Air holds this floating part up against a seal; a crash unseats it. Origin: axis and seal plane, tool up, +x the home mark.

- Metal seal ring 33 to 35 mm; land outside it at +0.1; bore 43.3; stop floor at -8.3. Travel 3.3 mm, tilt 5°.
- Opening above: 20 mm.
- Air holes at -27.5°, -52.5° and -120°, 1.2 below the seal plane, stay open.
- Tool plate meets it at +12.65. A clamp, bore 16.5, grips a 19.5 mm flange, 0.9 at its rim, flank 20°. Dowels: 3 mm at x = -5.5, 4.15 proud; 4 mm at x = 4.5, 5 proud.
- Carries a hardened steel ring, 32/21.4 by 2.2, face at -0.1, flat 14.6 from the axis at -x. Three fixed ball-end locators, 4 mm across, 13.5 from the axis at 0°, 130° and 252°, press down into its vees.
- A ball of 5.97 radius, centred on the origin, pushes up with 51 to 93 N; its 11 mm spring follows below.
- Loads: 615 N down; 525 N sideways at +20.5; 10.1 N m twist.
- 600 yearly.

Sealing and strength meet in one piece, so I turn disc and stem together from 7075-T6, with seal face, rim and neck in one chucking. Hard anodising gives a face that can be lapped.

The side load sets the neck: 525 N × 20.5 mm = 10.8 N m. At 16 mm outside, round the 6 mm radius ball socket, it sees 39 MPa and still leaves 2 mm all round in the opening for air.

The disc is 43 mm across and 5 mm thick, which leaves the 3.3 mm of travel above the stop. Its rim is part of a sphere, so it can tilt in the bore and still take side loads. Past 40 mm the face falls away by 5 degrees and lies flat on the land at full tilt.

Twelve flutes let air past the rim, and one faces each air hole at home. The steel ring is bonded into a groove with 0.06 mm of play, because a press fit could bend the seal face. The 2.7 mm web under it needs a load test.

The model, in build123d:

```python
"""Rocker disc. The seal face lies on z = 0, and +x is the alignment line."""

import math
from build123d import *

COVER_T = 5
LEAD = 0.3  # lead-in on bores and spigots
SEAL_Z = 7  # height of the seal plane above the cover's joint face
TILT = 5  # angular compliance
SEAT_D = 32
SEAT_H = 2.2
SEAT_FLAT = 14.6  # from the axis: clocks and keys the ring
SEAT_SUNK = 0.1  # under the lapped face
SEAT_PLAY, SEAT_BOSS_D = 0.06, 21  # its groove: a bond line, so that no press fit bends the seal face
REAM_SHORT = 0.6  # a blind hole is drilled so much deeper than it is reamed
DISC_D, DISC_T = 43, 5
DISC_RIM_H = 1.2  # spherical land that takes side loads after a trip
FLUTES, FLUTE_ANGLE = 12, 5  # let the air past the rim; at home one faces each port and the sensor's passage
FLUTE_D, FLUTE_CIRCLE = 6, 45
DISC_FACE_D = 40  # beyond it the face falls away by the tilt angle, and lies flat on the housing's land at full tilt
DISC_BACK_D = 38  # lands on the cover at full travel and at full tilt
POCKET_DEPTH = 4.6
SOCKET_R = 6
NECK_D = 16
NECK_FILLET = 0.4
FLANGE_D, FLANGE_T, FLANK = 19.5, 0.9, 20  # the tapered flanges in the clamp
HEIGHT = 32.5
PLATE_T = 5
LONG_DOWEL_X, LONG_DOWEL_D, LONG_DOWEL_L = -5.5, 3, 12  # along the alignment line; it ends flush with the tool face
SHORT_DOWEL_X, SHORT_DOWEL_D, SHORT_DOWEL_L = 4.5, 4, 10
PLATE_DOWEL_SLIP = 0.01  # reamer size in the stem: 0.05 degrees of play at most
CLAMP_H = 5.3  # height of the clamp
CLAMP_CLEAR = 0.2  # under the plate
CORNER_R = 1.6
DISC_BEVEL = (DISC_D - DISC_FACE_D) / 2 * math.tan(math.radians(TILT))
POCKET_D = 2 * (SOCKET_R + LEAD)
CENTRE_Z = COVER_T + SEAL_Z  # height of this part's origin, about which it turns, above the cover's underside
CLAMP_Z = HEIGHT - PLATE_T - CLAMP_CLEAR - CLAMP_H / 2
STEM_H = CLAMP_Z - CENTRE_Z
HUB_H = HEIGHT - PLATE_T - CLAMP_Z
PLATE_DOWELS = [(LONG_DOWEL_X, LONG_DOWEL_D, LONG_DOWEL_L, HUB_H + PLATE_T), (SHORT_DOWEL_X, SHORT_DOWEL_D, SHORT_DOWEL_L, SHORT_DOWEL_L / 2)]  # last: length in the plate


def flank_z(d):
    """Distance of a clamp flank from the joint face, at diameter d."""
    return FLANGE_T + (FLANGE_D - d) / 2 * math.tan(math.radians(FLANK))


def seat_outline(play=0):
    """The locator seat's rim with its flat; with play, the outer wall of its groove."""
    with BuildSketch() as outline:
        Circle((SEAT_D + play) / 2)
        split(bisect_by=Plane.YZ.offset(-SEAT_FLAT - play / 2), keep=Keep.TOP)
        fillet(outline.vertices().group_by(Axis.X)[0], CORNER_R)
    return outline.sketch


rim = lambda z: (math.sqrt((DISC_D / 2) ** 2 - z * z), z)
roof = POCKET_DEPTH - DISC_T
with BuildPart() as disc:
    with BuildSketch(Plane.XZ) as section:
        with BuildLine():
            Polyline((0, SOCKET_R), (0, STEM_H), (FLANGE_D / 2 - LEAD, STEM_H), (FLANGE_D / 2, STEM_H - LEAD), (FLANGE_D / 2, STEM_H - FLANGE_T),
                     (NECK_D / 2, STEM_H - flank_z(NECK_D)), (NECK_D / 2, 0), (DISC_FACE_D / 2, 0), rim(-DISC_BEVEL))
            RadiusArc(rim(-DISC_BEVEL), rim(-DISC_RIM_H), DISC_D / 2)
            Polyline(rim(-DISC_RIM_H), (DISC_BACK_D / 2, -DISC_T), (POCKET_D / 2 + LEAD, -DISC_T), (POCKET_D / 2, LEAD - DISC_T),
                     (POCKET_D / 2, roof), (SOCKET_R, roof), (SOCKET_R, 0))
            RadiusArc((SOCKET_R, 0), (0, SOCKET_R), -SOCKET_R)
        make_face()
        fillet(section.vertices().sort_by_distance((NECK_D / 2, 0))[0], NECK_FILLET)
    revolve(axis=Axis.Z)
    with PolarLocations(FLUTE_CIRCLE / 2, FLUTES, FLUTE_ANGLE):
        Hole(FLUTE_D / 2, DISC_T)
    with BuildSketch():
        add(seat_outline(SEAT_PLAY))
        Circle(SEAT_BOSS_D / 2, mode=Mode.SUBTRACT)
    extrude(amount=-SEAT_SUNK - SEAT_H, mode=Mode.SUBTRACT)
    for x, d, length, in_plate in PLATE_DOWELS:
        with Locations((x, 0, STEM_H)):
            CounterSinkHole((d + PLATE_DOWEL_SLIP) / 2, d / 2 + LEAD, length - in_plate + 2 * REAM_SHORT, 90)

result = disc.part
```
